The head of a clamping attachment has two long steel guides under a common deck, with two hydraulic cylinders lying between them. This part ties the guides together across the head. Datum: the head's middle, at the height of the cylinders' axes.

- The guides' walls face inward at 216 mm either side, from 79.5 mm above the datum to 97.5 mm below.
- The guides' roofs project 7 mm inward past these walls, from 79.5 to 87.5 mm up.
- The deck's underside is 87.5 mm up.
- The cylinders, 92 mm across, pass through at 80 mm either side. Each lies between two cheek plates whose outer faces are 112 mm apart and whose lower edges are 50 mm below the datum. The cheeks are lowered in from above. The cylinders then slide in lengthwise, with port bosses that reach 78 mm above their axes.
- Load: about 6 kN upright at each guide.
- Outdoors; 200 a year.

Since the cheeks come from above and the cylinders' bosses pass high through it, the web has to be open at the top and whole below. I cut it by laser from 6 mm S355, 432 mm wide to meet both guide walls and 178 mm high.

Two notches, 112.2 mm wide, take the cheek pairs with 0.1 mm a side, so the web also locates them for welding. The notch floors lie 50 mm below the datum, where the cheeks rest on them and the cylinders clear by 4 mm. Under the notches a bridge of 40.5 mm runs through. The 6 kN shears it at only 6,000 / (40.5 x 6) = 25 MPa, but bending counts for more. If the bridge takes the whole 6 kN across a notch, with the uprights held by the deck, it bends at 6,000 x 112.2 / 2 / (6 x 40.5² / 6) = 205 MPa. The guide's load, 136 mm out from the notch's middle, also presses the bridge lengthwise against the deck's pull, 158 mm higher: 6,000 x 136 / 158 / (40.5 x 6) = 21 MPa. Together that is 226 MPa, against a yield of 355 MPa. Without the deck, the bridge would bend at 6,000 x 192 / 1,640, about 700 MPa, and yield, so the web must not be loaded before its uprights are welded to the deck.

The upper corners are cut off by 18 mm, which passes the roofs' edges by 2 mm. The three uprights left beside and between the notches reach the deck and are welded to it.

CAD program (build123d, mm):

```python
"""Cross web. Drawn from the cylinders' height; each notch takes two cheeks with a cylinder between them."""

from build123d import *

LEG_TOP = 1250
GUIDE_Y, LANE = 309, 46
PLAY = 1
GUIDE_T = 8
WALL_T = 5
DIVIDER_T = 8
LANE_EDGE = 2 * LANE - DIVIDER_T / 2
PAD_T = 12
DOUBLER_T = 10
PAD_BACK = LEG_TOP + PLAY / 2 + PAD_T
GUIDE_TOP = PAD_BACK + DOUBLER_T + GUIDE_T
WEB_T = 6
WEB_H = 178
WEB_CORNER = 18
CHEEK_T = 8
CHEEK_GAP = 96
CHEEK_LOW = 50
CYL_Y = 80
CYL_Z = 1193
CUT = Mode.SUBTRACT

top, half = GUIDE_TOP - CYL_Z, GUIDE_Y - LANE_EDGE - WALL_T
with BuildPart() as web:
    with BuildSketch():
        with Locations((0, top - WEB_H / 2)):
            plate = Rectangle(2 * half, WEB_H)
        chamfer(plate.vertices().group_by(Axis.Y)[-1], WEB_CORNER)
        with Locations((-CYL_Y, -CHEEK_LOW), (CYL_Y, -CHEEK_LOW)):
            Rectangle(CHEEK_GAP + 2 * CHEEK_T + 0.2, WEB_H, align=(Align.CENTER, Align.MIN), mode=CUT)
    extrude(amount=WEB_T)

result = web.part
```
